Design the blade for the anticlockwise rotors, seen from above, of a spraying quadcopter; each rotor has two, and 4,000 a year are needed. From the rotor's axis, the blade pivots at 35 mm on a vertical 12 mm sleeve between two 28 mm slip washers that stand 6.5 mm apart, and its tip may reach 450 mm. A 32 mm hub disc stands on the rotor's axis, and the blade must fold at least 92° either way without touching it. Two blades lift 130 N at 2,830 rpm in hover and 228 N at 3,750 rpm at peak. Crews fit replacements in the field, so each must be cheap and alike; stubble, grit, sun and pesticide are routine.

Cheap and alike at 4,000 a year means injection moulding, in PA6-GF30 for stiffness.

The blade uses the full 450 mm, since a larger disc lifts with less power. It is 75 mm wide in plan near 100 mm radius and tapers to 18 mm at the tip. Pitch falls from about 20° to 9° as speed grows outward. Thickness falls from 6 to 2 mm, with a 1 mm land at both edges so that they fill and don't cut.

The eye is 34 mm across, which clears the 32 mm disc by 2 mm, and 6.5 mm thick with a 12.2 mm bore. About 84 g centred near 183 mm pulls 2.4 kN at peak: 17 MPa across the eye's 142 mm².

Bending is the weak spot. A lift of 114 N puts about 30 N·m on the 34 × 6.5 mm root, 125 MPa. It is worse at 66 mm radius, where the blade is 43 mm wide and 6 mm thick but thins to 1 mm at its edges: 28 N·m on a section modulus of about 130 mm³ makes some 215 MPa before centrifugal pull relieves it. PA6-GF30 breaks at about 180 MPa dry and 110 MPa moist, so the blade depends on that relief. A spin and fatigue test must show that relief is enough.

The part in CadQuery (millimetres):

```python
"""Blade CCW.

The origin is on the pivot, 35 mm from the rotor's axis, at half the eye's thickness; x runs outward along the blade,
y toward its leading edge and z up. The radii that begin the BLADE_ROWS count from the rotor's axis.
"""

import cadquery as cq

PROP_R = 450
BLADE_PIVOT = 35
BLADE_EYE = 17
BLADE_T = 6.5
BLADE_BUSH = 12
BLADE_ROWS = [(66, 17, 2, -26, -5, 6), (102, 18, 6, -57, -21, 4.4), (210, 15.5, 7, -40, -10, 4), (330, 12, 7, -24, -1.5, 3.2), (PROP_R, 9, 7.5, -9, 4.5, 2)]


def aerofoil(r, lead_y, lead_z, trail_y, trail_z, thick):
    """A cambered section with a narrow land at each edge."""
    def surface(side):
        points = []
        for f, fullness in ((0, 0), (0.06, 0.55), (0.3, 1), (0.65, 0.68), (1, 0)):
            camber = 0.14 * (lead_y - trail_y) * f * (1 - f)
            points.append((lead_y + (trail_y - lead_y) * f, lead_z + (trail_z - lead_z) * f + camber + side * (0.5 + (thick - 1) / 2 * fullness)))
        return points
    return blade_section(r, surface(1), surface(-1))


def blade_section(r, back, face):
    return (
        cq.Workplane("YZ", origin=(r - BLADE_PIVOT, 0, 0))
        .spline(back)
        .lineTo(*face[-1])
        .spline(face[-2::-1], includeCurrent=True)
        .close()
        .val()
    )


def make_blade_ccw():
    flat = [[(BLADE_EYE * (1 - k / 2), s * BLADE_T / 2) for k in range(5)] for s in (1, -1)]
    sections = [blade_section(BLADE_PIVOT + BLADE_EYE, *flat), *(aerofoil(*row) for row in BLADE_ROWS)]
    root = cq.Solid.makeLoft(sections[:3], True)
    outer = cq.Solid.makeLoft(sections[2:])
    eye = cq.Workplane("XY").circle(BLADE_EYE).extrude(BLADE_T / 2, both=True)
    neck = cq.Workplane("XY").box(BLADE_EYE, 2 * BLADE_EYE, BLADE_T, centered=(False, True, True))
    bore = cq.Workplane("XY").circle(BLADE_BUSH / 2 + 0.1).extrude(BLADE_T / 2, both=True)
    return cq.Workplane(obj=root).union(cq.Workplane(obj=outer)).union(eye).union(neck).cut(bore)


result = make_blade_ccw()
```
